We need the left leg of a desktop router's gantry, 20 a year, for dusty indoor use. Take the top of its rail block as zero height and the rail's centreline as zero width. The block is 27 mm wide and 45.4 mm long, with M3 threads on a 20 x 20 mm square. A lead nut (22 mm flange, 10.2 mm barrel, holes on a 16 mm circle) enters from the front, 15.5 mm up, and pushes with up to 135 N. Two 20 x 20 mm slotted beams run inboard at heights 44.5 and 104.5 mm; their ends lie 15 mm inboard. Between them, at 74.5 mm, a 608 bearing takes 135 N along the cross screw. Its inboard face lies 33.5 mm from the rail's centreline, under a flat cap with two 3.9 mm screws, on corners of a 31 mm square. Everything is centred on the block's length. End stops meet the front and rear faces, 22.5 mm from the middle.

The leg joins five neighbours at fixed places, which would mean a lot of milling for 20 pieces. I print it in PETG, lying on its back, so that the layers run up the tower and bending doesn't part them. Only the bearing seat is bored, to 21.94 mm.

The tower is 20 mm thick and 45 mm long, with a 45° gusset down to the foot. The foot has a 5 mm floor under four M3 heads, reached through 6 mm bores, and its skirts locate the rail block.

Each beam enters a 20.2 mm socket. Screws into the slots pull it against the socket's front face, which takes up the play, and a 5.8 mm key enters the slot that faces the other beam.

Behind the bearing is a 1.5 mm shoulder. At 135 N it sees 135 / (π x 22 x 1.5) = 1.3 MPa in shear. The lead nut's flange sits in a 7 mm pocket, so the end stop meets the leg and not the nut.

The part in CadQuery (millimetres):

```python
"""Left upright. The top of the rail block lies at z = 53 and the rail's centreline at x = 0; +x is inboard, and -y is the front."""

import cadquery as cq

CELL = 20
HALF = CELL / 2
SIDE_H = 2 * CELL
Y_SCREW_Z = 68.5
PLAY = 0.1  # a side, round a profile or a rail block
PRESS = 0.06  # on the diameter of a bearing or bush
LEAD_IN = 0.5
EDGE = 1
M3_HOLE, M3_SINK = 3.4, 6.4
SLOT_GRIP = 6.7  # plastic under the head of an M3 x 12 that goes into a slot nut
PILOT_D, PILOT_DEEP = 2.4, 11  # for 2.9 thread-forming screws
MOTOR_W = 42.3
MOTOR_PITCH = 31
MOTOR_HOLE, MOTOR_SINK, MOTOR_BORE = 3.2, 6, 22.4
MOTOR_HOLES = [(u * MOTOR_PITCH / 2, v * MOTOR_PITCH / 2) for v in (1, -1) for u in (-1, 1)]
NUT_CIRCLE = 16
NUT_POCKET, NUT_BORE = 22.4, 10.4
BEARING_D = 22
BEARING_W = 7
BEARING_SEAT = BEARING_D - PRESS
BEARING_CLEAR = 19  # a shoulder's bore, on the outer ring only
Y_RAIL_TOP, Y_RAIL_BLOCK_W = 13, 27
Y_RAIL_ALONG, Y_RAIL_ACROSS = 20, 20
BLOCK_W = 42
UPRIGHT_L = 45
FOOT_Z, FOOT_SHOULDER, FOOT_BEVEL = 44.5, 77.5, 15
Y_BLOCK_Z = SIDE_H + Y_RAIL_TOP
FOOT_GRIP = 5
FOOT_POCKET = 7
TOWER_OUT, TOWER_T = 13.5, 20  # from the rail's middle to the tower's outer face
TOWER_IN = TOWER_OUT + TOWER_T
TOWER_H, TOWER_CORNER = 177.5, 8
TOWER_SINK = 8
TOWER_LOCK = TOWER_OUT + TOWER_T / 2
LOWER_LOCKS = (29, 15)  # the screw goes in the inner one; the outer one lies at the beam's end, where a slot nut has only half its hold
BEAM_PITCH = 60
X_SCREW_Z = 127.5
BEAM_Z = (X_SCREW_Z - BEAM_PITCH / 2, X_SCREW_Z + BEAM_PITCH / 2)
KEY_W, KEY_H = 5.8, 2.5
SHOULDER_T = 1.5  # behind the X bearing


def about(width, middle=0):
    return middle - width / 2, middle + width / 2


def slab(xs, ys, zs):
    """A box between two values on each axis."""
    middle = tuple(sum(span) / 2 for span in (xs, ys, zs))
    return cq.Workplane("XY", origin=middle).box(*(abs(b - a) for a, b in (xs, ys, zs)))


def slot_screw_hole(post, plane, points, wall):
    """Counterbored hole through a wall that lies on a profile."""
    return post.copyWorkplane(plane).pushPoints(points).cboreHole(M3_HOLE, M3_SINK, wall - SLOT_GRIP, wall)


def lead_nut_seat(post, front, depth, through):
    """Flange pocket, barrel bore and screw pilots for a Tr8 nut."""
    pocket, bore = NUT_POCKET / 2, NUT_BORE / 2
    seat = (
        cq.Workplane("YZ", origin=(0, front, Y_SCREW_Z))
        .polyline([
            (0, 0),
            (0, pocket + LEAD_IN),
            (LEAD_IN, pocket),
            (depth, pocket),
            (depth, bore + LEAD_IN / 2),
            (depth + LEAD_IN / 2, bore),
            (through, bore),
            (through, 0),
        ])
        .close()
        .revolve(360, (0, 0), (1, 0))
    )
    # The cone of the barrel's lead-in is LEAD_IN / 2 deep and wide.
    return (
        post.cut(seat)
        .copyWorkplane(cq.Workplane("XZ", origin=(0, front + depth, Y_SCREW_Z)))
        .pushPoints([(0, NUT_CIRCLE / 2), (0, -NUT_CIRCLE / 2)])
        .hole(PILOT_D, PILOT_DEEP)
    )


def upright():
    """Foot on the rail block, and a tower toward +x with sockets for both beams."""
    outer, face = -BLOCK_W / 2, UPRIGHT_L / 2
    socket = CELL + 2 * PLAY
    post = (
        cq.Workplane("XZ")
        .polyline([
            (outer, FOOT_Z),
            (TOWER_IN - FOOT_BEVEL, FOOT_Z),
            (TOWER_IN, FOOT_Z + FOOT_BEVEL),
            (TOWER_IN, TOWER_H),
            (TOWER_OUT, TOWER_H),
            (TOWER_OUT, FOOT_SHOULDER + TOWER_OUT - outer),
            (outer, FOOT_SHOULDER),
        ])
        .close()
        .extrude(face, both=True)
        .edges("|X and >Z")
        .chamfer(TOWER_CORNER)
        .edges("not |X")
        .filter(lambda e: abs(e.Center().y) > EDGE or e.Center().z > TOWER_H - EDGE)
        .chamfer(EDGE)
    )
    post = post.cut(slab(about(Y_RAIL_BLOCK_W + 2 * PLAY), (-face, face), (FOOT_Z, Y_BLOCK_Z)))
    half_block = Y_RAIL_BLOCK_W / 2 + PLAY
    lead_in = (  # lead-in for the rail block
        cq.Workplane("XZ")
        .polyline([
            (-half_block - LEAD_IN, FOOT_Z),
            (half_block + LEAD_IN, FOOT_Z),
            (half_block, FOOT_Z + LEAD_IN),
            (-half_block, FOOT_Z + LEAD_IN),
        ])
        .close()
        .extrude(face, both=True)
    )
    post = post.cut(lead_in)
    post = post.cut(slab((outer, TOWER_OUT), about(MOTOR_W + 2 * PLAY), about(MOTOR_W + 2 * PLAY, X_SCREW_Z)))
    for z, inward in zip(BEAM_Z, (1, -1)):  # the locking screws draw both beams to their sockets' fronts, and the upper one to its socket's top too
        mouth = (
            cq.Workplane(cq.Plane((TOWER_IN, PLAY, z - PLAY), (0, 1, 0), (-1, 0, 0)))
            .rect(socket + 2 * LEAD_IN, socket + 2 * LEAD_IN)
            .extrude(LEAD_IN, taper=45)
        )
        post = (
            post.cut(slab((outer, TOWER_IN), about(socket, PLAY), about(socket, z - PLAY)))
            .union(slab((TOWER_OUT, TOWER_IN), about(KEY_W), (z + inward * (HALF - KEY_H), z + inward * (HALF + EDGE))))
            .cut(mouth)
        )
    top = cq.Workplane("XY", origin=(0, 0, TOWER_H))
    front = cq.Workplane("XZ", origin=(0, -face, 0))
    post = slot_screw_hole(post, top, [(TOWER_LOCK, 0)], TOWER_H - BEAM_Z[1] - HALF)
    post = slot_screw_hole(post, front, [(TOWER_LOCK, BEAM_Z[1])] + [(x, BEAM_Z[0]) for x in LOWER_LOCKS], face - HALF)
    post = (
        post.copyWorkplane(cq.Workplane("YZ", origin=(TOWER_IN, 0, X_SCREW_Z)))
        .pushPoints(MOTOR_HOLES)
        .cboreHole(MOTOR_HOLE, MOTOR_SINK, TOWER_SINK, TOWER_T)
    )
    head_room = X_SCREW_Z - Y_BLOCK_Z
    post = (
        post.copyWorkplane(cq.Workplane("XY", origin=(0, 0, Y_BLOCK_Z + FOOT_GRIP + head_room)))
        .rarray(Y_RAIL_ACROSS, Y_RAIL_ALONG, 2, 2)
        .cboreHole(M3_HOLE, MOTOR_SINK, head_room, head_room + FOOT_GRIP)
    )
    return lead_nut_seat(post, -face, FOOT_POCKET, UPRIGHT_L)


def make_left_upright():
    motor_deep = TOWER_T - BEARING_W - SHOULDER_T
    bore = (
        cq.Workplane("XZ", origin=(TOWER_OUT, 0, X_SCREW_Z))
        .polyline([
            (0, 0),
            (0, MOTOR_BORE / 2),
            (motor_deep, MOTOR_BORE / 2),
            (motor_deep, BEARING_CLEAR / 2),
            (TOWER_T - BEARING_W, BEARING_CLEAR / 2),
            (TOWER_T - BEARING_W, BEARING_SEAT / 2),
            (TOWER_T - LEAD_IN, BEARING_SEAT / 2),
            (TOWER_T, BEARING_SEAT / 2 + LEAD_IN),
            (TOWER_T, 0),
        ])
        .close()
        .revolve(360, (0, 0), (1, 0))
    )
    return upright().cut(bore)


result = make_left_upright()
```
